A hollow steel pedestal lifts a robot arm off its carriage. It has four leaning walls between a foot plate and a top plate. Design the wall that closes each end.

- Datum: the pedestal's centre, on the foot plate. The top plate's underside is 240 mm up.
- All walls lean inward by 19°.
- The end wall's inner face starts 360 mm from the centre. The side walls' inner faces start 320 mm from it.
- Both plates are weldable steel, and are milled flat once the walls are in place.
- Loads on the whole pedestal: 20 kN m of tilting when the loaded arm brakes at full reach, and 23 kN m of twist if it hits its swing stop.
- Needed: 80 a year.

The wall is a flat trapezium, 640 mm wide at the foot, 477 mm at the top and 250 mm up its slope. I cut it by laser from 12 mm S355.

Only the inner edges of neighbouring walls touch, all the way up the corner. The thickness lies outside them and leaves an open groove for the weld, so no edge needs a bevel. At the foot the 19° lean opens the outer edge by 4 mm in the same way.

The loads are small for this section. The end walls stand 557 mm apart at the top, so 20 kN m puts 36 kN on each, or 6 MPa over 477 × 12 mm. The twist adds about 4 MPa of shear.

CAD program (FreeCAD, mm):

```python
"""The pedestal's end wall, drawn lying flat: the origin is the middle of its inner foot edge, y runs up the slope and z out through the thickness."""

import math
import FreeCAD as App
import Part
from FreeCAD import Vector

BASE_Z = 820  # floor to the arm's base

CAR_Z = 450
CAR_T = 30
CAR_TOP = CAR_Z + CAR_T
ADAPTER_T, RISER_T, RISER_WALL, RISER_LEAN = 40, 30, 12, 19
RISER_Z = CAR_TOP + ADAPTER_T + RISER_T
RISER_X = 320
RISER_SLANT = (BASE_Z - RISER_T - RISER_Z - RISER_WALL * math.sin(math.radians(RISER_LEAN))) / math.cos(math.radians(RISER_LEAN))
half = RISER_X

top = half - RISER_SLANT * math.sin(math.radians(RISER_LEAN))
points = [(-half, 0), (half, 0), (top, RISER_SLANT), (-top, RISER_SLANT)]
outline = Part.makePolygon([Vector(x, y, 0) for x, y in points + points[:1]])
wall = Part.Face(outline).extrude(Vector(0, 0, RISER_WALL))

result = wall
Part.show(result)
```
